This piece stays on the drone, and the water sampler's rail slides onto it from behind. Datum: the rope axis, x aft, heights from the floor of the rail's slot.

The drone has M3 threads at x −42, −20, 2 and 24, in a face at height 9.3; use 8 mm screws. The rail runs from x −52 to 30. Its slot is 7 mm high and reaches 10.2 mm to the near side, 11.5 mm to the far side. The lips above it end at height 9 and leave a gap of 12.4 mm. Behind the rail, a flat cover lies level with the slot's floor.

A sprung 2.9 mm pin enters from the near side at x 22.4, height 4, its tip 7.5 mm from the axis. It must also lock the unit further aft, in three positions over at least 8 mm.

Loads: 115 N down, 40 N along x. Wet hands, no tools. 500 a year.

The rail hangs on this piece, so it becomes a T-bar, milled from 6061, tumbled and anodised. The wings are 6.6 mm thick and reach 10.0 and 11.3 mm; the neck is 12 mm wide. That leaves 0.2 mm of play at each side, and the wider far wing lets the unit on one way round only.

At the rear a tapered tongue, 5.3 mm thick, finds the slot, and a ramp lifts the rail's lips 1.3 mm onto the wings. A 26 mm wide head stops the rail in front. Reliefs beside it keep the cutter's corner radius off the rail's end.

Three slots, 3.1 mm wide and 4.6 mm apart, give 9.2 mm of trim. A pocket 4.6 mm deep saves weight and leaves 2 mm of wing beside the neck. There 58 N per wing, less than 3 mm out and spread over 66 mm, gives under 4 MPa. The screw heads sink into 6 mm counterbores over a 3.1 mm floor.

The model, in OpenSCAD:

```openscad
// Aircraft bracket. The T-bar that stays on the aircraft; origin on its underside,
// over the rope, 0.2 mm above the floor of the rail's slot. In the Z constants that
// floor lies at 215.

$fn = 96;
eps = 0.01;

TOP_Z = 215;
RAIL_X = [-52, 30];
RAIL_HALF = 14;
RAIL_TOP_Z = 224;
// the rail's T-slot
SLIDE_HALF = 10.2;
SLIDE_NECK_HALF = 6.2;
SLIDE_TOP_Z = 222;
SLIDE_PLAY = 0.2;
SLIDE_KEY = 1.3;  // the far wing is so much wider, and the unit goes on one way round only
BRACKET_X = [-55, 36, 42.5];  // stop head, end of the neck, tip of the tongue
BRACKET_TONGUE_Z = 220.5;
BRACKET_EYE_X = 38.8;
BRACKET_RAMP_X = [30.5, 34.5];  // the ramp lifts the rail's lips onto the wings
BRACKET_SCREWS_X = [-42, -20, 2, 24];  // M3 x 8 into the aircraft
BRACKET_POCKET = [[-47.5, -7.5, 0], [18.5, 7.5, 4.6]];  // saves weight
M3_HOLE = 3.4;
BRACKET_SEAT = [6, 6];  // diameter, depth
LOCK_X = 22.4;
LOCK_STEP = 4.6;
POCKET_R = 2.6;

head = BRACKET_X[0];
neck_end = BRACKET_X[1];
tip = BRACKET_X[2];
half = SLIDE_HALF - SLIDE_PLAY;
neck = SLIDE_NECK_HALF - SLIDE_PLAY;
base = TOP_Z + SLIDE_PLAY;
thick = SLIDE_TOP_Z - SLIDE_PLAY - base;
tongue = BRACKET_TONGUE_Z - base;
height = RAIL_TOP_Z + 0.3 - base;

module rounded_rect(size, r) {
    offset(r = r) square([size[0] - 2 * r, size[1] - 2 * r], center = true);
}

// Both wings and the tongue, rounded towards the tip only
module wings() {
    hull() {
        translate([head, -half]) square([1, 2 * half + SLIDE_KEY]);
        offset(r = 4) offset(delta = -4)
            polygon([
                [head, -half], [neck_end - 2, -half], [tip, -3.5],
                [tip, 3.5], [neck_end - 2, half + SLIDE_KEY], [head, half + SLIDE_KEY]
            ]);
    }
}

module plan() {
    difference() {
        union() {
            translate([head, -half - 3]) square([RAIL_X[0] - head, 2 * (half + 3)]);
            wings();
        }
        // reliefs at the stop head
        for (y = [-half, half + SLIDE_KEY])
            translate([RAIL_X[0] + 1.55, y]) rounded_rect([3.1, 3], 1.3);
        // three slots for the lock pin shift the centre of gravity
        for (k = [0:2])
            translate([LOCK_X + k * LOCK_STEP, -half]) rounded_rect([3.1, 6], 1.3);
    }
}

module ramp_cut() {
    rotate([90, 0, 0])
        linear_extrude(2 * RAIL_HALF, center = true)
            polygon([
                [BRACKET_RAMP_X[0], thick], [BRACKET_RAMP_X[1], tongue],
                [tip + 1, tongue], [tip + 1, thick + eps], [BRACKET_RAMP_X[0], thick + eps]
            ]);
}

module screw_hole() {
    translate([0, 0, -eps]) {
        cylinder(d = M3_HOLE, h = height + 2 * eps);
        cylinder(d = BRACKET_SEAT[0], h = BRACKET_SEAT[1] + eps);
    }
}

// A milled pocket to subtract, open at the underside
module pocket(corner, opposite) {
    size = opposite - corner;
    translate([corner[0] + size[0] / 2, corner[1] + size[1] / 2, corner[2] - eps])
        linear_extrude(size[2] + eps)
            rounded_rect([size[0], size[1]], POCKET_R);
}

difference() {
    union() {
        difference() {
            linear_extrude(thick) plan();
            ramp_cut();
        }
        translate([(RAIL_X[0] + neck_end) / 2, 0, 0])
            linear_extrude(height)
                rounded_rect([neck_end - RAIL_X[0], 2 * neck], 3);
    }
    for (x = BRACKET_SCREWS_X)
        translate([x, 0, 0]) screw_hole();
    translate([BRACKET_EYE_X, 0, -eps])
        cylinder(d = M3_HOLE, h = height + 2 * eps);
    pocket(BRACKET_POCKET[0], BRACKET_POCKET[1]);
}
```
